300 a year are needed of this cover for a barcode reader, which travels left and right behind the racks of a bench pipetting robot. It closes the reader's left side and top. Measure from the reader's middle plane, the front of its base, and the table top.
- Base flange, left: outer face at 37.5 mm, from 56 to 265 mm back; M3 threads 75 and 250 mm back, 46 mm up.
- Right-hand panel: outer face at 39 mm; its top, 150.5 mm up, carries this part. M3 threads below it lie on the middle plane, 25 and 75 mm back.
- A lug on the left wall has M4 threads 40 mm back, 33 and 61 mm up.
- A fixed rail passes below, its top 17.5 mm up. A fixed rack's face is 323 mm back.
- A 15 mm buffer stops the reader on the left wall, 278 mm back and 32 mm up, against 30 N from the motor.
- Splashes are wiped off with 70% ethanol.

One side and the top need covering, so this is an L of 1.5 mm 5052 sheet, laser-cut, bent once and painted. The free edge of the top only overlaps the right-hand panel and ends 1 mm short of its outer face. No folded width therefore has to fit between two walls.

The hood moves with the reader, so weight counts. It comes to about 0.26 kg; in steel it would be about 0.77 kg.

The wall starts 21 mm above the table, 3.5 mm clear of the rail. At 319 mm long, the hood ends 4 mm in front of the rack.

The side holes are 4 mm for M3 screws. That gives 0.5 mm of play all round for the error of the bend, while the top holes are 3.4 mm. Two 4.5 mm holes take the lug.

One weak spot remains: the buffer's centre meets the wall 13 mm behind the end of the base's flange, where the sheet has no backing. Repeated stops there are to be tested.

CAD program (OpenSCAD, mm):

```openscad
// Reader hood. x = 0 is the reader's middle plane, with left at -x;
// the front of its base is at y = 430 and the table top at z = 88.

$fn = 96;

CLEAR_3 = 3.4;
CLEAR_4 = 4.5;
SIDE_SCREW_D = 4;
SKIN = 1.5;
DECK = 88;
LUG_SIDE = 14;
READER_Y = 430;
READER_W = 78;
READER_TOP = 240;
READER_MOTOR_Y = 741;
HOOD_Y = [455, 505];
READER_LUG = [470, 135];
READER_SIDE_SCREWS = [[505, 134], [680, 134]];

UP = [0, 0, 0];
LEFT = [0, -90, 0];
eps = 0.01;

function arc(centre, r, from, to, steps = 24) =
    [for (i = [0:steps])
        let (a = from + (to - from) * i / steps)
        centre + r * [cos(a), sin(a)]];

// Sheet with an inside radius of one thickness.
module bent(side_x, bottom, top, reach, t) {
    centre = [side_x + 2 * t, top - 2 * t];
    polygon(concat(
        [[side_x, bottom]],
        arc(centre, 2 * t, 180, 90),
        [[reach, top], [reach, top - t]],
        arc(centre, t, 90, 180),
        [[side_x + t, bottom]]
    ));
}

module drill(d, depth, turn, points) {
    for (p = points)
        translate(p)
            rotate(turn)
                translate([0, 0, -depth - eps])
                    cylinder(d = d, h = depth + 2 * eps);
}

module reader_shell(top, reach) {
    difference() {
        translate([0, READER_MOTOR_Y + 8, 0])
            rotate([90, 0, 0])
                linear_extrude(READER_MOTOR_Y + 8 - READER_Y)
                    bent(-READER_W / 2, DECK + 21, top, reach, SKIN);
        drill(CLEAR_3, SKIN, UP, [for (y = HOOD_Y) [0, y, top]]);
        drill(SIDE_SCREW_D, SKIN, LEFT,
              [for (s = READER_SIDE_SCREWS) [-READER_W / 2, s[0], s[1]]]);
    }
}

difference() {
    reader_shell(READER_TOP, READER_W / 2 - 1);
    drill(CLEAR_4, SKIN, LEFT,
          [for (s = [-1, 1]) [-READER_W / 2, READER_LUG[0], READER_LUG[1] + s * LUG_SIDE]]);
}
```
